This plate is the top of a tilting vacuum gripper's frame. It joins the robot adapter to the frame and closes an electrical box from above. Datum: underside z = 0, x across, y to the rear, robot axis at y = 4.

- Adapter on top: 125 mm wide, 50 mm pilot, six M8 on a 100 mm circle from 30 degrees, two M5 at 55 mm radius, at 60 and 240 degrees.
- Four lugs welded underneath, at x = ±80 to ±90, 30 mm wide, centred on y = -90 and 98. Ribs tie them together.
- Box below: y = -248 to -108, inner walls at x = ±90, with M4 screws through its sides at y = -215 and -124, z = -26. It is wired from above.
- A 32 mm screw end swings up to the underside near y = -75.
- Load: 1 kN and about 330 N m.
- Dusty hall; 12 a year.

One sheet can carry the flange, the lugs and the box, so I laser it from 4 mm stainless 304, which needs no paint after welding. The adapter backs it in the middle and the ribs stiffen it towards the lugs.

The box needs something to screw to. Four tabs, 22 mm wide, are bent down from the same sheet and tapped M4. Their outer faces stand at x = ±89.5, which leaves the box 0.5 mm of play a side. Notches beside each tab free the bends. Left open, they would let the dust into the box through eight slots, each 4 mm wide and reaching 10.5 mm in from the box's inner wall. So once the box is screwed on, these slots and the narrow gap outside each bend are filled flush with neutral-cure silicone sealant. The circuit board is already in the box by then, since the plate covers two of its screws, and acid-cure silicone would corrode it. Whoever changes the board has to cut the sealant to take the box off, and seal it again afterwards.

A 144 x 112 mm hatch gives access for wiring, with four M4 threads around it for a lid. The swinging screw end gets a 40 x 34 mm window, since it comes right up to the underside. The plate is 196 mm wide at the lugs and 184 mm over the box. It ends at y = 113, flush with the rear lugs.

The part in FreeCAD (millimetres):

```python
"""Top plate."""

from math import atan2, cos, degrees, radians, sin, tan
import FreeCAD as App
import Part
from FreeCAD import Vector

CLEAR = {3: 3.4, 4: 4.5, 5: 5.5, 6: 6.6, 8: 9, 10: 11}
FLANGE_Y = 4
TOP_Z, TOP_T, TOP_HALF, TOP_REAR = 377, 4, 98, 113
TOP_WINDOW = (-98, -64, 20)  # the screw's tip passes here
ADAPTER_PILOT = 50
ISO_CIRCLE = 100
BOX_HALF = 92
BOX_FRONT = -248
BOX_REAR = -108
BOX_T = 2
BOX_SCREWS, BOX_SCREW_Z, TAB_WIDE, TAB_HIGH = (-215, -124), 351, 22, 34
FOLD_PLAY = 0.5  # a side, where one folded piece slips over another
HATCH = (144, 112)
LID_SCREW = (50, 63)
HALF_WIDE = 215


def toward(point, angle, length):
    return point[0] + length * cos(radians(angle)), point[1] + length * sin(radians(angle))


def bearing_to(a, b):
    return degrees(atan2(b[1] - a[1], b[0] - a[0]))


BOX_Y = (BOX_FRONT + BOX_REAR) / 2
ISO_BOLTS = [toward((0, 0), angle, ISO_CIRCLE / 2) for angle in range(30, 360, 60)]
ADAPTER_SCREWS = [toward((0, 0), angle, 55) for angle in (60, 240)]
LID_SCREWS = [(a * LID_SCREW[0], b * LID_SCREW[1]) for a in (-1, 1) for b in (-1, 1)]
UP = Vector(0, 0, 1)
RIGHT = Vector(1, 0, 0)


def outline(corners):
    """A face through corners (u, v), or (u, v, radius) where they are rounded."""
    points = [Vector(c[0], c[1], 0) for c in corners]
    runs = []
    for i, corner in enumerate(corners):
        point = points[i]
        radius = corner[2] if len(corner) > 2 else 0
        if not radius:
            runs.append([point])
            continue
        back = (points[i - 1] - point).normalize()
        ahead = (points[(i + 1) % len(points)] - point).normalize()
        half_angle = back.getAngle(ahead) / 2
        reach = radius / tan(half_angle)
        middle = (back + ahead).normalize() * (radius / sin(half_angle) - radius)
        runs.append([point + back * reach, point + middle, point + ahead * reach])
    edges = []
    for run, following in zip(runs, runs[1:] + runs[:1]):
        if len(run) == 3:
            edges.append(Part.Arc(*run).toShape())
        edges.append(Part.LineSegment(run[-1], following[0]).toShape())
    return Part.Face(Part.Wire(edges))


def folded(middle, thick):
    """The section of a bent sheet along its middle line; the inside radius is one thickness."""
    angles = [bearing_to(a, b) for a, b in zip(middle, middle[1:])]
    sides = [[], []]
    for point, before, after in zip(middle, angles[:1] + angles, angles + angles[-1:]):
        turn = (after - before + 180) % 360 - 180
        for side, way in zip(sides, (1, -1)):
            corner = toward(point, before + turn / 2 + 90 * way, thick / 2 / cos(radians(turn / 2)))
            side.append((*corner, 0 if not turn else thick if turn * way > 0 else 2 * thick))
    return outline(sides[0] + sides[1][::-1])


def drill(points, d, deep, up=UP):
    """Cutters for holes from points on a face that looks along up."""
    return [Part.makeCylinder(d / 2, deep, Vector(*p), up * -1) for p in points]


tab_x = BOX_HALF - BOX_T - FOLD_PLAY - TOP_T / 2
root, notch = tab_x - 2 * TOP_T, TAB_WIDE / 2 + TOP_T  # the notches are filled with neutral-cure silicone once the box is on
front, rear = BOX_SCREWS
half = [(BOX_HALF, BOX_FRONT, 2), (BOX_HALF, front - notch), (root, front - notch), (root, front + notch), (BOX_HALF, front + notch),
        (BOX_HALF, rear - notch), (root, rear - notch), (root, rear + notch), (TOP_HALF, rear + notch, 2), (TOP_HALF, TOP_REAR, 6)]
plate = outline(half + [(-c[0], *c[1:]) for c in half[::-1]]).extrude(UP * TOP_T)

tabs = [(-tab_x, -TAB_HIGH), (-tab_x, TOP_T / 2), (tab_x, TOP_T / 2), (tab_x, -TAB_HIGH)]
section = folded(tabs, TOP_T).rotated(Vector(0, 0, 0), RIGHT, 90)
strips = [section.translated(Vector(0, y - TAB_WIDE / 2, 0)).extrude(Vector(0, TAB_WIDE, 0)) for y in BOX_SCREWS]
part = plate.multiFuse(strips).removeSplitter()

cutters = drill([(HALF_WIDE, y, BOX_SCREW_Z - TOP_Z) for y in BOX_SCREWS], 4, 2 * HALF_WIDE, RIGHT)
cutters += drill([(0, FLANGE_Y, TOP_T)], ADAPTER_PILOT + 0.3, TOP_T)
cutters += drill([(x, FLANGE_Y + y, TOP_T) for x, y in ISO_BOLTS], CLEAR[8], TOP_T)
cutters += drill([(x, FLANGE_Y + y, TOP_T) for x, y in ADAPTER_SCREWS], CLEAR[5], TOP_T)
y0, y1, x = TOP_WINDOW
cutters.append(outline([(-x, y0, 6), (x, y0, 6), (x, y1, 6), (-x, y1, 6)]).extrude(UP * TOP_T))
u, v = HATCH[0] / 2, HATCH[1] / 2
hatch = outline([(-u, BOX_Y - v, 8), (u, BOX_Y - v, 8), (u, BOX_Y + v, 8), (-u, BOX_Y + v, 8)])
cutters.append(hatch.extrude(UP * TOP_T))
cutters += drill([(x, BOX_Y + y, TOP_T) for x, y in LID_SCREWS], 4, TOP_T)

result = part.cut(cutters).removeSplitter()
Part.show(result)
```
